A 0.73 kg camera gimbal hangs under a drone's tray on soft gel mounts. If a landing stretches them too far, or one tears, two of these must catch it. In normal flight they touch nothing.

Distances are measured down from the tray's underside:
- Tray: 2 mm sheet; an M3 x 8 screw comes through it from above.
- Gimbal carrier: 2.5 mm plate from 20 to 22.5 mm down, with a 16 mm hole round each post.
- The carrier needs 7.5 mm of free drop before it lands.
- It lands on a silicone bush pushed onto the post: bore 5.8 mm, flange 21 x 3 mm, with a sleeve of 8 mm that points up through the hole.
- Load: a landing at about 10 g, taken by one post, is 72 N.
- 200 a year, outdoors.

The length follows from the stack: 20 to the carrier, 2.5 through it, 7.5 of drop and 3 of silicone put the head's upper face 33 mm below the tray. The head is 1.5 mm thick and 21 mm across. It backs the whole silicone flange and cannot pull through the 16 mm hole.

The stem is 6 mm, so the bush grips it by 0.2 mm. With the sleeve on, 4 mm remain all round in the carrier's hole, and the gimbal can sway freely.

A blind M3 thread, 8 mm deep, takes the screw from above, which enters by 6 mm. The head's root is the weakest section: 72 N on a lever of about 6 mm bends it to some 60 MPa. Aluminium 6061-T6 takes that, and it keeps the mass down. Everything is round and on one axis, so the post is turned, tapped and parted off in one chucking, then anodised.

The part in CadQuery (millimetres):

```python
"""Catch post. Hangs from the tray through the carrier without touching it; its padded head catches the gimbal before the dampers tear."""

import math
import cadquery as cq

THREAD_DEPTH, PILOT_DEPTH = 8, 11  # blind M3 holes
DAMPER_H = 20
CARRIER_T = 2.5
CATCH_D = 6
CATCH_HEAD = 21
CATCH_HEAD_T = 1.5
CATCH_GAP = 7.5
CATCH_PAD = 3
CATCH_L = DAMPER_H + CARRIER_T + CATCH_GAP + CATCH_PAD


def tan(degrees):
    return math.tan(math.radians(degrees))


def revolved(points):
    """A half section (radius, z), revolved about Z."""
    return cq.Workplane("XZ").polyline(points).close().revolve(360, (0, 0), (0, 1))


def blind_thread(d=3, thread=THREAD_DEPTH, pilot=PILOT_DEPTH):
    """A tapped hole down from z = 0, with the drill's point under it."""
    core = {2.5: 2.05, 3: 2.5}[d] / 2
    return revolved([(0, 0), (d / 2, 0), (d / 2, -thread), (core, -thread), (core, -pilot), (0, -pilot - core / tan(59))])


def catch_profile():
    return [(CATCH_D / 2 - 0.3, 0), (CATCH_D / 2, -0.3), (CATCH_D / 2, -CATCH_L), (CATCH_HEAD / 2, -CATCH_L), (CATCH_HEAD / 2, -CATCH_L - CATCH_HEAD_T)]


post = revolved([(0, 0), *catch_profile(), (0, -CATCH_L - CATCH_HEAD_T)]).cut(blind_thread())

result = post
```
